A gate valve for ultra-high vacuum has a flat case with a pipe port on each face. Design the port. Distances start at the case plate's outer face.

- Pipe side: CF63 with copper gasket, mating face at 17.5 mm. Outside 114 mm, bore 63.5 mm, gasket recess 82.5 mm, knife edge 77.2 mm, eight M8 bolts on 92.2 mm, entering from the pipe.
- Case side: a 3 mm plate of 304 stainless, bored 63.5 mm, with a recess 80 mm across and 0.6 mm deep. The joint is permanent. The plate's inner face is a lapped seat and must stay flat.
- The case lies behind the bolts, so nuts cannot be fitted.
- Helium must be able to reach the gasket from outside for leak tests.
- 1 × 10⁻⁹ mbar inside, leak under 5 × 10⁻⁹ mbar l/s, bake-out at 150 °C.
- 600 a year.

With no room for nuts, the flange itself must hold the bolts, so its eight holes are tapped M8. The holes open on to the case plate, and with thread right through, a bolt that is too long would press on it and could bend the seat: through a pipe flange 17.5 mm thick, an M8 x 35 without a washer reaches 17.5 mm past the mating face and touches the plate. So the 6.8 mm drill goes through, but the thread stops 14 mm below the mating face. A longer bolt binds where the thread runs out; even if its point runs on by two pitches, 2.5 mm, it ends 1 mm short of the plate. The pipe flange then stays loose, so the mistake shows. The bolt to use is an M8 x 30, which reaches 12.5 mm and holds by one and a half diameters. It is turned from a forged ring of 304, the same steel as the plate, then drilled and tapped.

It is vacuum-brazed to the case, because a long weld seam would pull the lapped seat out of flat. A 79.9 mm pilot centres it in the 80 mm recess and leaves a 0.05 mm gap that draws the filler in. Outside the pilot the flange stands 0.4 mm off the plate. That gap is too wide to draw filler, which would otherwise run into the threads.

The knife edge lies 0.65 mm below the face, so a flange laid face down does not rest on it. Its outer flank slopes at 20° into a rounded root. Two grooves 1 mm deep run from the recess to the rim, between bolts, and let helium in to the gasket.

The part in FreeCAD (millimetres):

```python
"""Port flange."""

from math import cos, radians, sin, sqrt, tan
import FreeCAD as App
import Part
from FreeCAD import Vector

SIDES = (1, -1)
EDGE = 0.5
BREAK = 0.2
CF_D, CF_T, BORE = 114, 17.5, 63.5
CF_CIRCLE, CF_BOLTS, CF_THREAD, CF_SINK = 92.2, 8, 8, 8.6
CF_DRILL, CF_THREAD_DEPTH = 6.8, 14  # the thread stops short, so that a long bolt binds before it meets the case
CF_WALL_D, KNIFE_D, KNIFE_DEPTH, KNIFE_ANGLE, CF_FLOOR = 82.5, 77.2, 0.65, 20, 1.2
KNIFE_HEEL_D, KNIFE_ROOT_R = 76.8, 0.5  # the root is round
LEAK_DEPTH = 1  # two leak-test vees
PILOT_D, PILOT_DEPTH, STAND_OFF = 80, 0.6, 0.4  # the brazed pilot centres the flange; the gap round it keeps filler from the threads
BRAZE_GAP = 0.05

AXIS = Vector(0, 0, 1)


def corners(points):
    """Points of half a section, from (radius, height) corners."""
    return [Vector(r, 0, z) for r, z in points]


# The round root, between the recess wall and the slope of the knife edge
tip = CF_T - KNIFE_DEPTH
root = tip - (CF_WALL_D - KNIFE_D) / 2 * tan(radians(KNIFE_ANGLE))
root_x = CF_WALL_D / 2 - KNIFE_ROOT_R
root_z = root + KNIFE_ROOT_R / tan(radians(90 - KNIFE_ANGLE) / 2)
sweep = radians(90 + KNIFE_ANGLE)
wall_end, root_mid, slope_end = corners(
    [(root_x + KNIFE_ROOT_R * cos(a), root_z - KNIFE_ROOT_R * sin(a)) for a in (0, sweep / 2, sweep)])

# Flange, pilot and gasket recess in one section
floor = CF_T - CF_FLOOR
pilot_r = PILOT_D / 2 - BRAZE_GAP
outline = Part.makePolygon([slope_end] + corners([
    (KNIFE_D / 2, tip),
    (KNIFE_HEEL_D / 2, floor),
    (BORE / 2 + BREAK, floor),
    (BORE / 2, floor - BREAK),
    (BORE / 2, -PILOT_DEPTH),
    (pilot_r, -PILOT_DEPTH),
    (pilot_r, STAND_OFF),
    (CF_D / 2 - EDGE, STAND_OFF),
    (CF_D / 2, STAND_OFF + EDGE),
    (CF_D / 2, CF_T - EDGE),
    (CF_D / 2 - EDGE, CF_T),
    (CF_WALL_D / 2 + BREAK, CF_T),
    (CF_WALL_D / 2, CF_T - BREAK),
]) + [wall_end])
round_root = Part.Arc(wall_end, root_mid, slope_end).toShape()
flange = Part.Face(Part.Wire(outline.Edges + [round_root])).revolve(Vector(), AXIS, 360)

# Bolt holes, drilled through, tapped and countersunk at 90 degrees from the mating face
sink = (CF_SINK - CF_THREAD) / 2
points = corners([
    (0, STAND_OFF),
    (CF_DRILL / 2 + BREAK, STAND_OFF),
    (CF_DRILL / 2, STAND_OFF + BREAK),
    (CF_DRILL / 2, CF_T - CF_THREAD_DEPTH),
    (CF_THREAD / 2, CF_T - CF_THREAD_DEPTH),
    (CF_THREAD / 2, CF_T - sink),
    (CF_SINK / 2, CF_T),
    (0, CF_T),
])
hole = Part.Face(Part.makePolygon(points + points[:1])).revolve(Vector(), AXIS, 360)
hole.translate(Vector(CF_CIRCLE / 2, 0, 0))
cuts = [hole.rotated(Vector(), AXIS, (i + 0.5) * 360 / CF_BOLTS) for i in range(CF_BOLTS)]

# Leak-test vees
side = LEAK_DEPTH * sqrt(2)
length = (CF_D - CF_WALL_D) / 2 + 1
vee = Part.makeBox(side, length, side, Vector(-side / 2, -length / 2, -side / 2))
vee.rotate(Vector(), Vector(0, 1, 0), 45)
for s in SIDES:
    cuts.append(vee.translated(Vector(0, s * (CF_D + CF_WALL_D) / 4, CF_T)))

result = flange.cut(cuts)
Part.show(result)
```
